The deck of our orchard carrier overhangs its tail plate by 313 mm, and the tail lamps belong at the deck's rear end. Please design what holds a lamp there. Left and right, ten a year.

Distances are from the centreline, heights from the ground. The tail plate is 12 mm thick, with two M8 threads at 392 mm, heights 770 and 870. The deck's underside is at 945. Its folded edge hangs down to 855, with the inner face at 460 mm and an inside radius of 10 mm at the bend; stay inside it. The lamp faces rearward, level with the deck's end. It is 60 wide and 140 high, centred at 405 mm and height 820, with two M6 screws 110 apart and a cable from behind. It weighs 0.2 kg.

Vibration, spray and mud are constant. A broken lamp must come off without reaching behind it.

The lamp weighs next to nothing, so the carrier only has to bridge 313 mm without shaking. A U folded from 3 mm S235 spans it with two bends, but held at the tail plate alone it would shake. Sideways its long side is only a flat sheet: 240 × 3³ / 12 = 540 mm⁴ gives 3 × 210,000 × 540 / 313³ = 11 N/mm at the lamp, and with some 1.1 kg swinging there that is 16 Hz at best, within reach of rough ground and an idling diesel. So its rear end is tied to the deck's folded edge with an M8 × 25 screw, a 4 mm spacer and a lock nut, 30 mm ahead of the deck's end at height 870. What gives first is then a twist of the long side about that screw: 81,000 × (240 × 3³ / 3) / 313 = 559,000 N mm per radian, against some 0.011 kg m², is 36 Hz even if the screw held no better than a hinge. That is above both, and drawn tight on its spacer it holds stiffer. The deck's designer is asked for a 9 mm hole there in each folded edge. One flange lies on the tail plate, the long side runs back under the deck, and the other flange faces rearward with the lamp.

The long side stands 456 mm out, which leaves 4 mm to the deck's folded edge. The piece is 240 mm high and centred on the lamp, so its top clears the deck by 5 mm. At its upper corner, inside the deck's bend, 2 mm remain. Both flanges reach in to 365 mm, wide enough for the lamp and for the tail plate's screws.

The front flange has two 9 mm holes for M8. The rear flange has two holes for pressed-in M6 nuts, so the lamp unscrews from outside, and a 16 mm hole for its cable. The long side has two holes for the tie, 50 mm above and below its middle, of which each side of the machine uses the upper one. They are 11 mm wide, because they have to meet a hole in a welded hull; a washer under the lock nut covers them.

The shape is the same above and below its middle. Turned over, it fits the other side, and one cutting program makes both. Edges are brushed, and powder coat keeps off the spray.

The model, in build123d:

```python
"""Lamp carrier, as it stands on the right.

x runs rearward from the front axle, y to the right from the centreline, z up from the lamp's middle, 820 above the ground.
"""

from math import radians, sin, tan
from build123d import *

X = Vector(1, 0, 0)
Y = Vector(0, 1, 0)
Z = Vector(0, 0, 1)
CUT = Mode.SUBTRACT
CLEAR = {3: 3.2, 4: 4.5, 5: 5.5, 6: 6.6, 8: 9, 10: 11, 12: 13.5, 16: 17.5}
BEND_R = {2: 2, 3: 3, 4: 5, 5: 10, 6: 14, 8: 20}  # inside radius for each thickness
PANEL_T = 3
EDGE_BREAK = 0.3  # brushed onto the cut edges that a hand meets, on pieces too large to tumble


def grid(us, vs):
    return [(u, v) for u in us for v in vs]


def either(half):
    return (-half, half)


def about(centre, points):
    return [(centre[0] + u, centre[1] + v) for u, v in points]


DECK_T = 5
DECK_HALF = 465
TAIL_X = 2075
DECK_END = 2400
TAIL_T = 12
TAIL_FACE = TAIL_X + TAIL_T
CARRIER_Y = 365
CARRIER_H = 240
CARRIER_BOLTS, TAIL_LAMP_Y, TAIL_LAMP_BOLTS = grid((392,), either(50)), 405, grid((0,), either(55))
CARRIER_TIES = grid((DECK_END - 30,), either(50))  # M8 to the deck's folded edge; the upper one is used
CLINCH_HOLE = 8.75


def outline(*points):
    """A face through the corners (u, v); a third number rounds that corner."""
    corners = []
    for k, point in enumerate(points):
        here = Vector(*point[:2])
        back, on = ((Vector(*points[n % len(points)][:2]) - here).normalized() for n in (k - 1, k + 1))
        if len(point) == 2:
            corners.append([here])
            continue
        half, r = radians(back.get_angle(on)) / 2, point[2]
        corners.append([here + back * (r / tan(half)), here + (back + on).normalized() * (r / sin(half) - r), here + on * (r / tan(half))])
    edges = []
    for corner, following in zip(corners, corners[1:] + corners[:1]):
        if len(corner) == 3:
            edges.append(Edge.make_three_point_arc(*corner))
        if (corner[-1] - following[0]).length > 1e-4:
            edges.append(Edge.make_line(corner[-1], following[0]))
    face = Face(Wire(edges))
    return face if face.normal_at().Z > 0 else -face


def beside(points, t):
    """The line that runs t to the left of an open line."""
    lefts = [Z.cross(Vector(*b) - Vector(*a)).normalized() for a, b in zip(points, points[1:])]
    mitres = [(a + b) / (1 + a.dot(b)) for a, b in zip(lefts[:1] + lefts, lefts + lefts[-1:])]
    return [(p[0] + t * m.X, p[1] + t * m.Y) for p, m in zip(points, mitres)]


def folded(t, points, r=None):
    """The section of a folded sheet whose metal lies to the left of the line through the points."""
    r, other = r or BEND_R[t], beside(points, t)
    left = [(Vector(*b) - Vector(*a)).cross(Vector(*c) - Vector(*b)).Z > 0 for a, b, c in zip(points, points[1:], points[2:])]
    near = [(*p, r + t * turn) for p, turn in zip(points[1:], left)]
    far = [(*p, r + t * (not turn)) for p, turn in zip(other[1:], left)]
    return outline(points[0], *near, points[-1], other[-1], *reversed(far), other[0])


def facing(point, way, across=None):
    """A place whose z points along way."""
    return Plane(origin=point, x_dir=across, z_dir=way).location


def holes(d, points, way, depth):
    """Holes that start at the points and run along way."""
    with Locations(*(facing(p, way) for p in points)):
        Cylinder(d / 2, depth, align=(Align.CENTER, Align.CENTER, Align.MIN), mode=CUT)


def break_edges(part, t, size):
    """Breaks the cut edges of the sheet piece at hand, on both faces; holes for small screws and clinch nuts stay square. Size 0 leaves it as cut."""
    if not size:
        return
    normals = {}
    for face in part.faces():
        for edge in face.edges():
            normals.setdefault(edge, []).append(face.normal_at(edge @ 0.5))
    square = [edge for edge, pair in normals.items() if pair[0].dot(pair[-1]) < 0.5 and abs(edge.length - t) > 1e-3]
    chamfer([edge for edge in square if not edge.is_closed or 2 * edge.radius > CLEAR[10]], size)


def at_x(points, x):
    return [(x, u, v) for u, v in points]


edge_break = EDGE_BREAK

start, out = TAIL_FACE, DECK_HALF - DECK_T - 4
with BuildPart() as part:
    extrude(folded(PANEL_T, [(DECK_END, CARRIER_Y), (DECK_END, out), (start, out), (start, CARRIER_Y)]), CARRIER_H / 2, both=True)
    holes(CLEAR[8], at_x(CARRIER_BOLTS, start), X, PANEL_T)
    holes(CLINCH_HOLE, at_x(about((TAIL_LAMP_Y, 0), TAIL_LAMP_BOLTS), DECK_END), -X, PANEL_T)
    holes(16, [(DECK_END, TAIL_LAMP_Y, 0)], -X, PANEL_T)
    holes(CLEAR[10], [(x, out, z) for x, z in CARRIER_TIES], -Y, PANEL_T)  # a size wider than M8 needs, to meet the welded hull
    break_edges(part, PANEL_T, edge_break)

result = part.part
```
